Design the plate from which a rover's steered rear wheel hangs.

- Datum: steering axis and the plate's underside; the supporting arm lies forward.
- Below: the outer ring of a slewing bearing, 165 mm in diameter, with ten M5 screws on 148 mm. Its inner ring, 124 mm across at the upper face, must turn freely.
- Above: a reducer flange of 147 mm with ten M5 screws on 132 mm, at 30° steps without the two places square to the arm. A 6 mm pin stands on that circle, 15° off the arm's direction. The 115 mm body needs centring.
- The two must share one axis closely.
- The arm is a steel box, 100 mm wide, under the plate. It ends 115 mm from the axis, and its centre line lies 15 mm to one side. Between bearing and arm, a stop block 30 mm wide hangs under the plate.
- Loads: 1,650 N m of tilt from a locked wheel and 3.0 kN upward.
- Wet, dusty ground. Four a year.

Two precise seats have to stay true on a piece that is welded to an arm. I therefore cut a 25 mm S355 blank by laser with its bore undersize, weld it, and only then mill both seats in one set-up and cut the threads.

The outline is a 175 mm disc, 5 mm wider all round than the bearing, with a tongue 140 mm wide that reaches 200 mm forward over the arm. The weakest row of the tongue has two 6.6 mm holes, 104 mm from the axis: (1,650 + 3.0 × 104) N m on 13,200 mm³ gives about 150 MPa, well under the steel's yield. Round the bore less metal is left, but the bolted bearing ring stiffens it there; that section still needs a closer calculation.

Underneath, a recess 2.5 mm deep centres the bearing's outer ring. A further 1 mm of relief, 128 mm across, keeps the turning ring clear. The 115.04 mm bore centres the reducer.

Four holes in the tongue hold the work on the mill; three stay clear of the arm.

The model, in build123d:

```python
"""Steering plate. The seats of reducer and bearing are bored together, and the threads cut, once arm and lock block are welded on."""

import math
from types import SimpleNamespace as Sizes
from build123d import *

PITCH = {3: 0.5, 4: 0.7, 5: 0.8, 6: 1, 8: 1.25, 10: 1.5, 12: 1.75, 16: 2, 20: 1.5}  # ISO coarse threads; M20 x 1.5 is that of cable glands
CORE = {3: 2.5, 4: 3.3, 5: 4.2, 6: 5, 8: 6.8, 10: 8.5, 12: 10.2, 16: 14, 20: 18.5}  # tap drills
CLEAR = {3: 3.4, 4: 4.5, 5: 5.5, 6: 6.6, 8: 9, 10: 11, 12: 13.5}  # ISO 273 medium
LEAD_IN = 0.5  # chamfer on seats, spigots and shaft ends
SLIP = 0.04
PILOT = 2.5
SEAL_GAP = 2
CAN_FLOOR = 9
ENCODER_H = 11.5
SLEEVE_HEAD = 4
BRAKE_PILOT = 2  # how deep the brake stands in the can, and the encoder's reader in the brake
PIN_DEPTH = 5
TEN_SCREWS = (30, 60, 90, 120, 150, 210, 240, 270, 300, 330)  # of the flange's twelve holes, those at 0 and 180 degrees stay empty


def cartridge(**given):
    """The catalogue sizes of reducer, motor, bearing and brake, and the heights that follow from them."""
    j = Sizes(**given)
    j.low = j.outz - SLEEVE_HEAD - 0.5 - j.length  # the reducer's input end
    j.mate = j.outz - PILOT  # face of the link that the output carries
    j.skirt = j.mate - SEAL_GAP
    j.coil_top = j.low - 3.5
    j.stack_top = j.coil_top - (j.coil - j.stack) / 2
    j.floor = j.coil_top - j.coil - 1.5
    j.rear = j.floor - CAN_FLOOR
    j.tail = j.rear - j.brake_h - ENCODER_H
    j.can_pcd, j.brake_pcd = (j.body + j.stator) / 2, min(j.brake - 8, math.floor(j.stator - 2 * j.rim - j.lead))
    j.stub_d, j.sleeve, j.passage = j.bearing_d - 1, j.bearing_d - 5, j.shaft + 7.5
    j.can_end, j.reader_pilot = j.rear - BRAKE_PILOT, j.stub_d + 14
    j.tail_bearing, j.tail_od = {20: ("6704", 27), 15: ("6702", 21)}[j.sleeve]
    j.pin, j.pin_l = j.screw + 1, 16 if j.ft > 10 else 12  # clocks the housing
    return j


SIZE32 = cartridge(size=32, ratio=160, od=147, ft=11, pcd=132, screw=5, screw_l=20, angles=TEN_SCREWS, body=115, depth=32.5, outz=25, length=60, bore=36,
                   shaft=44, outd=97, opcd=72, on=12, om=5, clock=0, pin_at=15, ind=54, stator=85, stack=23, coil=34, gap_d=63, rotor_bore=51, rim=2.2, bearing="6805", bearing_d=25, bearing_od=37,
                   brake=86, brake_h=16, can_screw=4, can_screw_l=65, lead=6, seal=(149, 153), grams=(3060, 900, 400, 470, 210, 620), motor_nm=2.4, brake_nm=3, gear_nm=281, rated=265, peak=484, speed=30)
STEER = Sizes(seat_z=760, plate=25, plate_d=175, d=165, tongue=(140, 200), floor=17, gland=20, collar=50, collar_grip=14, can_h=129, can_pcd=142, hub_d=160, hub_bore=110, hub_pcd=134, pin=8, hose_z=700, hose=30, lock=45, speed=20)
SLEW = Sizes(d=80, od=165, wide=22, rollers=124, roller=8.8, play=0.25, inner_pcd=97, outer_pcd=148, screws=10, clock=18, sink=5.4, recess=2.5, boss=116, spigot=4, seal=(129, 133), slope=(136, 2))
DOWN = (Align.CENTER, Align.CENTER, Align.MAX)
FLIP = Rot(180, 0, 0)


def polar(pcd, angles, z=0.0):
    return [Pos(pcd / 2 * math.cos(math.radians(a)), pcd / 2 * math.sin(math.radians(a)), z) for a in angles]


def ring(pcd, count, z=0.0, start=0.0):
    return polar(pcd, [start + 360 * k / count for k in range(count)], z)


def grid(dx, dy, z=0.0):
    return [Pos(a * dx / 2, b * dy / 2, z) for a in (-1, 1) for b in (-1, 1)]


def on(place, spots):
    return [place * spot for spot in spots]


def under(spots):
    return [spot * FLIP for spot in spots]


def holes(spots, d, depth):
    """Holes that go down from each spot."""
    with Locations(*spots):
        Cylinder(d / 2, depth, align=DOWN, mode=Mode.SUBTRACT)


def tapped(spots, m, depth):
    """Blind threads, with the tap drill's run-out under them."""
    holes(spots, m, depth)
    holes(spots, CORE[m], depth + 2 * PITCH[m])


def lead_in(place, d, wide):
    """Chamfers the mouth of a bore that goes down from the place."""
    if wide:
        with Locations(place):
            Cone(d / 2, d / 2 + wide, wide, align=DOWN, mode=Mode.SUBTRACT)


def flange_spots(j, z):
    return polar(j.pcd, j.angles, z)


def flange_pin(j, z):
    return polar(j.pcd, [75], z)


def slew_spots(pcd, z):
    """The screws go in from below."""
    return under(ring(pcd, SLEW.screws, z, SLEW.clock))


def tooling_spots(z):
    """In the steering plate's tongue: they hold it on the mill. One of the four lies over the arm."""
    return on(Pos(0, -0.72 * STEER.tongue[1]), grid(STEER.tongue[0] - 20, 0.4 * STEER.tongue[1], z))


chamfer = LEAD_IN

j = SIZE32
with BuildPart() as plate:
    with BuildSketch():
        Circle(STEER.plate_d / 2)
        Rectangle(*STEER.tongue, align=(Align.CENTER, Align.MAX))
    extrude(amount=STEER.plate)
    Hole((j.body + SLIP) / 2)
    holes([FLIP], SLEW.od + SLIP, SLEW.recess)
    holes([FLIP], SLEW.rollers + 4, SLEW.recess + 1)
    lead_in(FLIP, SLEW.od + SLIP, chamfer)
    lead_in(Pos(0, 0, STEER.plate), j.body + SLIP, chamfer)
    holes(tooling_spots(STEER.plate), CLEAR[6], STEER.plate)
    tapped(slew_spots(SLEW.outer_pcd, SLEW.recess), 5, 10)
    tapped(flange_spots(j, STEER.plate), j.screw, 11.5)
    holes(under(on(Pos(0, 0, STEER.plate) * FLIP, flange_pin(j, 0))), j.pin, PIN_DEPTH + 2)

result = plate.part
```
